This shaft turns a rack's platter on top of an arm, driven by a belt pulley between its two bearings. Heights are in mm from the lower bearing's underside.

- Lower bearing: bore 12, from 0 to 8; its inner ring goes on tightly. The inner ring's shoulder may be 17 across at most.
- Pulley: bore 12, from 25.5 to 45.7, with an M4 set screw in its hub at 29.3.
- Spacer up to 48, then the upper bearing, bore 12, from 48 to 56. All slide on from above.
- Platter's hub: bore 12, from 56 to 78, driven by a round-ended key 4 × 3 × 8 centred at 61. An M5 screw and washer on the hub's inner face at 78 pull it down.
- Load: 70 N down, 7 N m of tilt from a one-sided rack, 1.55 N m of drive torque.
- Drips of buffer and lye are possible.
- Yearly need: 1,000.

Everything stacks on one 12 mm diameter, so the shaft is a turned part with a single collar. Stainless 303 bears the drips and cuts freely.

The collar is 16.5 mm across and runs from 8 to 25.5 mm. Its lower face seats the tight bearing and its upper face carries the pulley. Pulley, spacer, upper bearing and hub then sit on each other. The shaft ends at 77.5 mm, half a millimetre below the hub's inner face, so the M5 screw clamps the whole stack instead of bottoming on the shaft.

Above the upper bearing the diameter drops by 0.03 mm, which lets the hub come off by hand. A flat 0.5 mm deep takes the set screw, so its burr can't lock the pulley on.

The keyway sinks the key 1.8 mm. A tilt of 7 N m stresses the shaft there to about 50 MPa, well within the steel. At a radius of 6 mm the key carries 1.55 / 0.006 = 260 N.

The model, in build123d:

```python
"""Platter shaft."""

from build123d import *

PITCH = {2.5: 0.45, 3: 0.5, 4: 0.7, 5: 0.8, 6: 1, 8: 1.25, 4.83: 0.79}  # 4.83 is 10-32 UNF
LEAD_IN = 0.4
B6001 = (12, 28, 8, 17.1)
PULLEY_HUB_L = 7.5
POST_TOP_Z = 132
SHIM_L = 1.5
FLAT_DEPTH = 0.5
ARM_PULLEY_Z = POST_TOP_Z + SHIM_L
TIP_BEARING_Z = (108, 156)
SHAFT_TAP = (5, 10)
HUB_SEAT_Z = 186
HUB_KEY = (4, 3, 8)
HUB_KEY_Z = 169
HUB_KEY_R = 4.2


def outline(corners):
    """A face through corners (x, y) or (x, y, radius)."""
    with BuildSketch() as face:
        Polygon(*[c[:2] for c in corners], align=None)
        for x, y, radius in (c for c in corners if len(c) > 2 and c[2]):
            fillet(face.vertices().sort_by_distance((x, y, 0))[0], radius)
    flat = face.face()
    return flat if flat.normal_at().Z > 0 else -flat


def oblong(x0, x1, y0, y1, radius=0):
    return outline([(x0, y0, radius), (x1, y0, radius), (x1, y1, radius), (x0, y1, radius)])


def prism(face, z0, z1, draft=0, edge=0):
    """The face laid at z0 and drawn to z1, narrowing by draft, its far edge rounded."""
    face = Pos(0, 0, z0) * (face if z1 > z0 else -face)
    with BuildPart() as part:
        extrude(face, amount=abs(z1 - z0), taper=draft)
        if edge:
            fillet(part.faces().sort_by(Axis.Z)[-1 if z1 > z0 else 0].edges(), edge)
    return part.part


def rod(start, along, d, length):
    return Solid.make_cylinder(d / 2, length, Plane(start, z_dir=along))


def core_size(d):
    return round((d - PITCH[d]) * 20) / 20


def drilled_depth(d, depth):
    return depth + 2 * PITCH[d]


def tapped(start, along, d, depth):
    """A blind tapped hole: the thread, and the drilled hole beyond it."""
    return rod(start, along, d, depth).fuse(rod(start, along, core_size(d), drilled_depth(d, depth)))


def revolved(profile, base=0):
    """The solid that a profile of (diameter, z) or (diameter, z, radius) sweeps about Z; base becomes z = 0."""
    section = Plane.XZ * outline([(d / 2, z - base, *radius) for d, z, *radius in profile])
    with BuildPart() as part:
        revolve(section, Axis.Z)
    return part.part


def key_shape(key):
    """A round-ended key that stands along Z, from x = 0 outward."""
    with BuildPart() as part:
        with BuildSketch(Plane.YZ):
            SlotOverall(key[2], key[0], rotation=90)
        extrude(amount=key[1])
    return part.part


def flat(d, z):
    """The flat on a shaft for a set screw at z."""
    return prism(oblong(d / 2 - FLAT_DEPTH, d, -d, d), z - 3, z + 3)


low, d, top = TIP_BEARING_Z[0], B6001[0], HUB_SEAT_Z - 0.5
neck = TIP_BEARING_Z[1] + B6001[2]
with BuildPart() as shaft:
    add(revolved([(0, low), (d - 0.8, low), (d + 0.004, low + LEAD_IN), (d + 0.004, low + B6001[2]), (16.5, low + B6001[2]), (16.5, ARM_PULLEY_Z), (d, ARM_PULLEY_Z), (d, neck), (d - 0.03, neck + 0.5), (d - 0.03, top - LEAD_IN), (d - 0.83, top), (0, top)], low))
    add([flat(d, ARM_PULLEY_Z - low + PULLEY_HUB_L / 2), Pos(HUB_KEY_R, 0, HUB_KEY_Z - low) * key_shape(HUB_KEY), tapped((0, 0, top - low), (0, 0, -1), *SHAFT_TAP)], mode=Mode.SUBTRACT)

result = shaft.part
```
